Design the front seat of a track's recoil spring. The idler's ram pushes on it, and it pushes the spring.

Distances run from the ram's end face along the common axis. The ram is 38.1 mm square with an M16 thread in its end; a long M16 tie screw passes through the seat into it and holds the spring drawn up. The spring has an outside diameter of 88 mm, a bore of 53 mm and 17.5 mm wire, and is 190 mm long as fitted. From its far end the other seat's nose reaches 90 mm into it.

Preload is 11.2 kN, rising to 17.5 kN after 15 mm of recoil. There the two seats must meet and stop the stroke. Grease and some mud reach the place. We need 40 a year, two for each machine.

Everything here is round and on one axis, so the seat is turned from C45 bar, drilled 17.5 mm for the tie screw and zinc plated.

The flange covers the spring's full 88 mm and is 11 mm thick. The spring presses on a mean radius of 35 mm, about 10 mm outside the pilot. At 17.5 kN that bends the flange with some 53 MPa, which C45 carries easily. The pilot is 51 mm across and 14 mm long; it centres the first coil with 1 mm of room.

From there a 36 mm nose runs on to 85 mm past the flange. With 90 mm of nose coming the other way, 190 − 90 − 85 leaves the 15 mm of recoil. The noses then meet on a solid ring, and the spring is not crushed. Both ends are chamfered 1 mm.

The model, in build123d:

```python
"""Ram seat."""

from build123d import *

Z = Vector(0, 0, 1)
CLEAR = {3: 3.2, 4: 4.5, 5: 5.5, 6: 6.6, 8: 9, 10: 11, 12: 13, 14: 15, 16: 17.5}
SEAT_D, SEAT_THICK, SEAT_PILOT, SEAT_SPIGOT, SEAT_NOSE = 88, 11, (51, 14), 36, 85


def discs(points, d, plane=Plane.XY):
    with BuildSketch(plane) as face:
        with Locations(*points):
            Circle(d / 2)
    return face.sketch


def cut(sketch, reach=2000):
    extrude(sketch, reach, both=True, mode=Mode.SUBTRACT)


def holes(points, d, plane=Plane.XY, reach=2000):
    cut(discs(points, d, plane), reach)


def rod(start, way, long, d, mode=Mode.ADD):
    extrude(discs([(0, 0)], d, Plane(Vector(start), z_dir=way)), long, mode=mode)


def lead_in(piece, size=0.5):
    """Chamfers the round edges at both ends of a turned piece."""
    levels = piece.edges().filter_by(GeomType.CIRCLE).group_by(Axis.Z)
    chamfer(levels[0] + levels[-1], size)


def spring_seat(spigot):
    for d, long in ((SEAT_D, 0), SEAT_PILOT, (SEAT_SPIGOT, spigot)):
        rod((0, 0, 0), Z, SEAT_THICK + long, d)


with BuildPart() as seat:
    spring_seat(SEAT_NOSE)
    lead_in(seat, 1)
    holes([(0, 0)], CLEAR[16])

result = seat.part
```
